The end of a robot arm's joint needs a lid over its angle sensor and the leads that come out of the hollow shaft and turn back into the arm. It sits on a round cover, 48 mm across and 4 thick, with four 2.4 mm holes on a 43 mm circle; M2 threads, 6.8 deep, lie in the housing beneath. Measured from the cover's outer face and the joint's axis, the leads rise to 7.0 mm and reach out to a radius of 17.1. Two joints have it, so 600 are made a year. The arm knocks against door frames and wades in water.

Leads 7.0 mm high and 17.1 out from the axis ask for a shallow cup. I turn it from 6061 bar in two chuckings. The room inside is 35.6 mm across and 7.5 deep, which leaves the leads 0.5 mm above and 0.7 at the side.

Wall and end are 1.5 mm thick, enough against knocks. The outer edge has a radius of 1.5 mm, so the arm slides off a door frame instead of catching.

A flange 48 mm across and 2 thick matches the cover and gives a broad ring for sealant. Four 2.4 mm holes let long M2 screws pass through cap and cover into the housing, so one set of screws holds both. The cup is 38.6 mm across outside, which leaves 0.3 mm beside each 3.8 mm screw head.

CAD program (build123d, mm):

```python
"""Joint cap. Z is the joint's axis; the cover's outer face lies at z = -19, and the cap rises from it toward -Z."""

import math
from build123d import *

JOINT_R = 24
JOINT_PCD = 43
CLEARANCE = {1.6: 1.8, 2: 2.4, 2.5: 2.9, 3: 3.4, 4: 4.5, 5: 5.5}
Z = Vector(0, 0, 1)


def polar(r, degrees, x=0.0, y=0.0):
    return x + r * math.cos(math.radians(degrees)), y + r * math.sin(math.radians(degrees))


def circle_of(pcd, count, start=0):
    return [polar(pcd / 2, start + 360 * k / count) for k in range(count)]


def level(points, z):
    return [(x, y, z) for x, y in points]


def chained(arcs):
    """A face from runs of one point (a corner) or three (an arc), joined by straight lines."""
    edges = []
    for run, after in zip(arcs, arcs[1:] + arcs[:1]):
        if len(run) == 3:
            edges.append(Edge.make_three_point_arc(*run))
        if (Vector(run[-1]) - Vector(after[0])).length > 1e-5:
            edges.append(Edge.make_line(run[-1], after[0]))
    face = Face(Wire(edges))
    return face if face.normal_at().Z > 0 else -face


def rounded(*corners):
    """An outline through corners (x, y) or (x, y, radius)."""
    arcs = []
    for k, corner in enumerate(corners):
        p, r = Vector(*corner[:2]), corner[2] if len(corner) > 2 else 0
        a, b = ((Vector(*corners[i % len(corners)][:2]) - p).normalized() for i in (k - 1, k + 1))
        half = math.acos(max(-1, min(1, a.dot(b)))) / 2
        arcs.append([p + a * (r / math.tan(half)), p + (a + b).normalized() * (r / math.sin(half) - r), p + b * (r / math.tan(half))] if r else [p])
    return chained(arcs)


def section(*profile):
    """Half a section from points (diameter, z), with a chamfer or, if negative, a radius as a third figure."""
    corners = []
    for k, (d, z, *edge) in enumerate(profile):
        p = Vector(d / 2, z)
        if edge and edge[0] > 0:
            corners += [tuple(p + (Vector(q[0] / 2, q[1]) - p).normalized() * edge[0])[:2] for q in (profile[k - 1], profile[(k + 1) % len(profile)])]
        else:
            corners.append((d / 2, z, -edge[0] if edge else 0))
    return rounded(*corners)


def turned(*profile, mode=Mode.ADD):
    with BuildSketch(Plane.XZ) as sketch:
        add(section(*profile))
    revolve(sketch.sketch, Axis.Z, mode=mode)


def holes(points, out, *steps, mouth=0):
    """Holes that open toward out. Steps are (diameter, depth), with "ream", "bore" or a thread's pitch after them; mouth is a 90 degree countersink's diameter."""
    first = steps[0][0]
    profile, depth = [(0, 0), (mouth or first, 0)], (mouth - first) / 2 if mouth else 0
    for d, end, *_ in steps:
        profile += [(d, -depth)] * bool(depth) + [(d, -end)]
        depth = end
    tool = Solid.revolve(Plane.XZ * section(*profile, (0, -depth)), 360, Axis.Z)
    add([Plane(point, z_dir=out) * tool for point in points], mode=Mode.SUBTRACT)


def plain(points, out, m, depth, counterbore=0):
    holes(points, out, *[({3: 6, 4: 7.5}.get(m), counterbore)] * bool(counterbore), (CLEARANCE[m], depth))


top = -28

with BuildPart() as cap:
    turned((0, top), (38.6, top, -1.5), (38.6, -21), (2 * JOINT_R, -21, 0.3), (2 * JOINT_R, -19), (35.6, -19), (35.6, top + 1.5, -0.8), (0, top + 1.5))
    plain(level(circle_of(JOINT_PCD, 4, 45), -21), -Z, 2, 2)

result = cap.part
```
